- Carries a ball caster and a line sensor under the front of a small robot.
- Datum: the ball's vertical axis, and this piece's underside, 23 above the floor.
- Caster: bolts on from below with two M3 screws, 31 apart across the robot.
- Side supports: inner faces 26.5 to each side, 3 thick, with slots 12.3 × 3.2 centred on the axis.
- Line sensor: a 14 × 32 board lying crosswise, 3 below this piece, held by a single M3 screw 21 behind the axis. It must not swivel.
- The sensor's trimmer is 7 × 7, centred 9 to the right of that screw. It rises 2 above this piece's underside and is set from above.
- Load: 30 N up at the ball.
- Dry floors; 200 a year.

With one screw, the sensor needs something else to stop it turning. Its trimmer already rises into this piece, so a 7.4 mm square window holds it there and lets a screwdriver in from above.

The piece is laser-cut from 3 mm MDF. Its body is 53 long and fits between the side supports; a 12 mm tab at each end goes through a support and is glued. A tail 32 wide runs to 29 behind the ball's axis and covers all but 1 mm of the sensor's board. It leaves 3.3 mm of wood outside the window.

Under 30 N the span sees 30 × 53/4 = 400 N mm. Counting only the 22 mm wide body, that is 12 MPa, about half of what thin MDF bears. The three screw holes are 3.4, so the screws drop through and lock nuts hold them.

CAD program (CadQuery, mm):

```python
"""Caster shelf. The origin lies over the ball. The window takes the line sensor's trimmer, so that the sensor can't swivel on its screw."""

import cadquery as cq

SHEET = 3
MODULE_PLAY = 0.4
TAB_LEAD = 0.6  # chamfer that finds the slot
M3_HOLE = 3.4
CASTER_Y = 27
CASTER_HOLES = 31
CHEEK_X, CHEEK_L, CHEEK_TAB = 28, 22, 12
SHELF_TAIL_W, SHELF_REAR, SHELF_R = 32, 56, 2  # the shelf's tail carries the line sensor
TRACKER_Y = 48
TRIMMER = (7, 7, 5)
TRIMMER_Y = 9
SIDES = (-1, 1)

tabs = (
    cq.Workplane("XY")
    .box(2 * CHEEK_X + SHEET, CHEEK_TAB, SHEET, centered=(True, True, False))
    .edges("|Z")
    .chamfer(TAB_LEAD)
)
tail = (
    cq.Workplane("XY")
    .box(SHELF_TAIL_W, SHELF_REAR - CASTER_Y, SHEET, centered=(True, False, False))
    .edges("|Z and >Y")
    .fillet(SHELF_R)
)

shelf = (
    cq.Workplane("XY")
    .box(2 * CHEEK_X - SHEET, CHEEK_L, SHEET, centered=(True, True, False))
    .union(tabs)
    .union(tail)
    .faces(">Z")
    .workplane(origin=(0, 0, 0))
    .pushPoints([(side * CASTER_HOLES / 2, 0) for side in SIDES] + [(0, TRACKER_Y - CASTER_Y)])
    .hole(M3_HOLE)
    .faces(">Z")
    .workplane(origin=(0, 0, 0))
    .center(TRIMMER_Y, TRACKER_Y - CASTER_Y)
    .rect(TRIMMER[1] + MODULE_PLAY, TRIMMER[0] + MODULE_PLAY)
    .cutThruAll()
)

result = shelf
```
